Owners drain this water pump before winter through a port low on the side of its barrel. Please design the plug that closes the port.

- The port is a round boss of 304 stainless steel, 19 mm across. Its outer face is the datum.
- It is tapped M10 × 1.25 right through and is 12 mm long. The plug should not stick out beyond its inner end.
- At the face is a counterbore, 15 mm across and 1.5 mm deep, for a bought EPDM O-ring of 9.5 mm bore and 2 mm cord.
- The ring should stay on the plug when the plug is out.
- Pressure is 10 bar, which pushes on the counterbore's area with π/4 × 15² × 1 MPa = 177 N.
- It must open with an ordinary spanner, year after year.
- Clean water to 60 °C inside, hosing outside, and no rust.
- 20,000 a year.

The force is small. Even at its thinnest, 8 mm across, the plug sees only 177 / 50 = 3.5 MPa from the water, so sealing and handling decide the shape.

The underside of the head closes metal to metal on the boss. The 2 mm ring is then shut into 1.5 mm, a squeeze of 25% however hard the owner pulls. A plain collar, 10 mm across and 1.5 mm long, sits under the head. The 9.5 mm ring is stretched on it and stays there when the plug is out.

Behind the collar, a relief 2.5 mm long lets the threading tool run out, so the head can seat fully. The thread fills the rest of the 12 mm shank, which ends level with the boss and has a tapered tip to find the hole.

I turn it from 17 mm hexagon bar in 304, so the spanner flats need no milling. At the flats the head still overlaps the 15 mm counterbore by 1 mm. It is 6 mm high.

Dry, a 304 thread can gall in the 304 boss and seize, and then no ordinary spanner opens it. The thread must therefore be coated with anti-seize paste before the plug is first fitted, and again each time the pump is drained. The paste must be fit for drinking water and free of mineral oil, which swells EPDM.

The model, in CadQuery:

```python
"""Drain plug."""

import math

import cadquery as cq

DRAIN = dict(name="M10 x 1.25", d=10, pitch=1.25, boss=19, spigot=16, top=84, length=12, hexagon=17, angle=-50)  # flush inside
PLUG_HEAD, PLUG_NECK, RING_SEAT = 6, 2.5, 1.5


def section(*points):
    """A half section of (radius, z) corners, to be revolved."""
    return cq.Workplane("XZ").polyline(points).close()


def plug_shank(port):
    """Thread, relief, and a collar on which the O-ring is stretched."""
    r, root, tip, relief = port["d"] / 2, port["d"] / 2 - 1, -port["length"], -RING_SEAT - PLUG_NECK
    return [(root, tip), (r, tip + 1), (r, relief), (root, relief), (root, -RING_SEAT), (r, -RING_SEAT), (r, 0)]


port = DRAIN

head = cq.Workplane("XY").polygon(6, port["hexagon"] / math.cos(math.pi / 6)).extrude(PLUG_HEAD)
shank = section((0, -port["length"]), *plug_shank(port), (0, 0)).revolve(360, (0, 0, 0), (0, 1, 0))

result = head.union(shank)
```
